This is the bearing between a forearm bar and a 12 mm hardened steel ball, and it's the part that wears. A robot has twelve; we make 150 robots a year.

Put the datum at the ball's centre, with z pointing away from the stud. The bar's eye runs from z = −0.5 to 6.5. It is bored 14 mm up to a shoulder at z = 5, then 10 mm through. The stud's 8 mm neck comes from −z, and the joint must swing 37° any way.

The bar pushes and pulls across z with up to 365 N. A spring force of 25 to 30 N holds the joint together along z once the robot is finished. Before that, the joint itself must keep the bar from falling off. It runs fast, with grease, in a dusty hall, and may never pinch its ball.

Acetal slides well on hard steel and springs enough to snap on, so I turn the cup from it, with seat, lip and pressed rim in one chucking.

The load comes across the axis, so the seat is a belt round the ball's equator, from z = −1 to 2.8. That gives about 45 mm² of projected area, or 8 MPa at 365 N. Above the belt the inside is relieved by 0.2 mm for grease, and a small hole opens outward.

The outside is 0.09 mm over the 14 mm bore, and pressing it in closes the seat. I therefore turn the seat 0.14 mm over the ball, which leaves 0.05 mm of play that the spring force takes up. The lip, 1 mm past the equator, is then about 0.1 mm tighter than the ball. That holds a bar during assembly and no more. It also stops the swing only at about 39°. A step bears on the bar's shoulder, and a slimmer nose fills the 10 mm hole.

The model, in CadQuery:

```python
"""Ball cup. The seat's centre is the origin. The lip, toward -z, snaps over the ball and holds the bar until the spring force does."""

import math
import cadquery as cq

LEAD = 0.3  # lead-in chamfer of small seats
SLIP = 0.03
PRESS = 0.09
BALL_D = 12
CUP_D, CUP_STEP, CUP_NOSE_D, CUP_MOUTH, CUP_PLAY = 14, 5, 10, (5.5, 9.4), PRESS + 0.05  # pressing it in leaves a running play, which the bar's spring takes up
CUP_LIP, CUP_BELT, CUP_RELIEF = -1, 2.8, 0.2  # the seat is a belt across the ball's equator, with room for grease above it
BAR_OUTER = 6.5


def cup_seat():
    """The (radius, z) corners of the cup's inside: its lip, the top of the belt, the foot of the relief, and the throat."""
    ball, mouth = (BALL_D + CUP_PLAY) / 2, CUP_MOUTH[0] / 2
    belt, relief = math.sqrt(ball**2 - CUP_BELT**2), ball + CUP_RELIEF
    return (math.sqrt(ball**2 - CUP_LIP**2), CUP_LIP), (belt, CUP_BELT), (belt, math.sqrt(relief**2 - belt**2)), (mouth, math.sqrt(relief**2 - mouth**2))


ball, r, nose = (BALL_D + CUP_PLAY) / 2, (CUP_D + PRESS) / 2, CUP_NOSE_D / 2 - SLIP
lip, belt, relief, throat = cup_seat()
diagonal = (ball + CUP_RELIEF) * math.sqrt(0.5)  # the relief's point at 45 degrees

result = (
    cq.Workplane("XZ")
    .moveTo(*lip)
    .lineTo(r, CUP_LIP)
    .lineTo(r, CUP_STEP - LEAD)
    .lineTo(r - LEAD, CUP_STEP)
    .lineTo(nose, CUP_STEP)
    .lineTo(nose, BAR_OUTER)
    .lineTo(CUP_MOUTH[1] / 2, BAR_OUTER)
    .lineTo(throat[0], throat[1] + LEAD)
    .lineTo(*throat)
    .threePointArc((diagonal, diagonal), relief)
    .lineTo(*belt)
    .threePointArc((ball, 0), lip)
    .close()
    .revolve(360, (0, 0, 0), (0, 1, 0))
)
```
